Needed: 200,000 soft tyres a year for the two front wheels of a toy aircraft that children push over floors and paving. Each goes on a rigid hub with a drum 18.8 mm across and 4.6 mm wide. At the drum's outboard end is a flange 21 mm across and 1.3 mm thick; the inboard end is a free edge, hollow behind. The axle must stand 14.5 mm above the ground. Measured from the drum's inboard edge, the hull's wall is 1.6 mm further in at the axle and 1.4 mm near the wheel's top, and the wheel can float 0.2 mm toward it; the wheel arch has a radius of 15.3 mm. The toy weighs about 3 N with water aboard. A 50 N outward pull must not take the tyre off, wet or dry.

The tyre has to grip, stay quiet and go on without glue, so I mould it in TPE and let stretch and shape hold it.

Its bore is 2.5% smaller than the drum, which keeps it tight. An outward pull is taken by the hub's flange, which sits in a recess and stands 1.1 mm above the drum all round. On the inboard side a lip 0.55 mm high hooks behind the drum's edge. The tyre is pushed on from that side with its lip last, so only the bore has to stretch, by about 2.6%; over the flange the lip would have to stretch by 22%. Back toward the hull only the bore's grip holds it: the hull's wall keeps it from coming off, but a tyre that creeps inward will rub there.

Outside it is 29 mm across, as the axle's height asks, with 1.6 mm rounded shoulders. The tread is 6.9 mm wide and ends 1.1 mm inboard of the drum, which leaves 0.3 mm to the hull at the axle, and about 0.1 mm near the top, when the wheel floats inward. The mould parts round the middle of the tread, and the soft lip strips off the core. Holding 50 N is still to be tested.

The part in build123d (millimetres):

```python
"""Tyre. Along z, outward from the hull; the drum's inboard edge is at z = 1.4."""

import math
from build123d import *

WHEEL_R = 14.5
TYRE_W = 7.2
HUB_R = 10.5
HUB_SEAT_R = 9.4
TYRE_LIP = 1.4
X = Vector(1, 0, 0)
Z = Vector(0, 0, 1)


def outline(points, plane=Plane.XY):
    """A closed sketch. (u, v) is a corner, (u, v, r) a rounded one; a list is a smooth run, and an arc if it has three points."""
    runs = [p if isinstance(p, list) else [p[:2]] for p in points]
    with BuildSketch(plane) as sketch:
        with BuildLine():
            for run, following in zip(runs, runs[1:] + runs[:1]):
                if len(run) > 1:
                    (ThreePointArc if len(run) == 3 else Spline)(*run)
                if math.dist(run[-1], following[0]) > 1e-6:
                    Line(run[-1], following[0])
        make_face()
        for u, v, radius in (p for p in points if isinstance(p, tuple) and len(p) == 3):
            fillet(sketch.vertices().sort_by_distance((u, v, 0))[0], radius)
    return sketch.sketch


def turned(points, at=(0, 0, 0), way=Z, seam=X):
    """A body of revolution from (along, radius) points."""
    with BuildPart() as part:
        revolve(outline(points, Plane(at, x_dir=way, z_dir=way.cross(seam))), Axis(at, way))
    return part.part


w, seat = TYRE_W, HUB_SEAT_R * 0.975
with BuildPart() as tyre:
    lip = [(TYRE_LIP, seat), (TYRE_LIP, seat - 0.55), (0.3, seat - 0.3)]  # hooks behind the hub's rim
    add(turned([*lip, (0.3, WHEEL_R, 1.6), (w, WHEEL_R, 1.6), (w, HUB_R), (w - 1.2, HUB_R), (w - 1.2, seat)]))

result = tyre.part
```
